On the roof plate of a small quadcopter a 28 g battery pack is strapped down with 20 N, and two of these pads keep it from sliding and from rubbing on metal. They sit on the plate's flat anodised top, which is at least 21 mm wide there, one toward each end, and the pack must stay clear of screw heads 1.3 mm high near the plate's corners. Windows cut through the plate run partly under the pads: with the 0.25 mm chamfer round their edges they take about 10 mm² from the front pad's seat and 26 mm² from the rear one's. Packs are changed many times a day in dry conditions, and 800 pads are needed a year.

The pad has to grip, cushion and lift. Chloroprene rubber does the first two and is sold as strip with an adhesive back, so nothing else has to hold it.

Thickness follows from the screw heads: 2 mm lifts the pack 0.7 mm over them. The width of 19.6 mm supports the pack against rocking and leaves a margin to the plate's edges.

In plan the pad is a blunt triangle about 8 mm long, with a straight heel 1.7 mm deep. All corners are rounded, by 0.7 to 1.5 mm, so that no sharp point starts to peel when a pack is dragged across. The rear pad's tip is a weak spot all the same: it points to the plate's middle and hangs over a window there, so its last 1.6 mm is not stuck at all, and along the pad's centreline the last 4.3 mm is not. About 71 of that pad's 97 mm² still are, and the strap presses it down while a pack is on, but peeling should be looked for at this tip first. A steel-rule die cuts it from the strip in one stroke. Both pads are the same piece, one turned round.

The model, in CadQuery:

```python
"""Battery pad."""

import cadquery as cq

PAD_W, PAD_L, PAD_T, PAD_HEEL = 19.6, 8.3, 2, 1.7
PAD_EDGE = [(0, PAD_W / 2, 0.7), (PAD_HEEL, PAD_W / 2, 1), (PAD_L, 0, 1.5)]


def both_sides(half):
    """The corners of a half outline, followed by their mirror images."""
    return half + [(x, -y, r) for x, y, r in reversed(half) if y]


pad = (
    cq.Workplane("XY")
    .polyline([(x, y) for x, y, r in both_sides(PAD_EDGE)])
    .close()
    .extrude(PAD_T)
)
for x, y, r in PAD_EDGE:
    pad = pad.edges("|Z").filter(lambda e: abs(e.Center().x - x) < 0.01).fillet(r)

result = pad
```
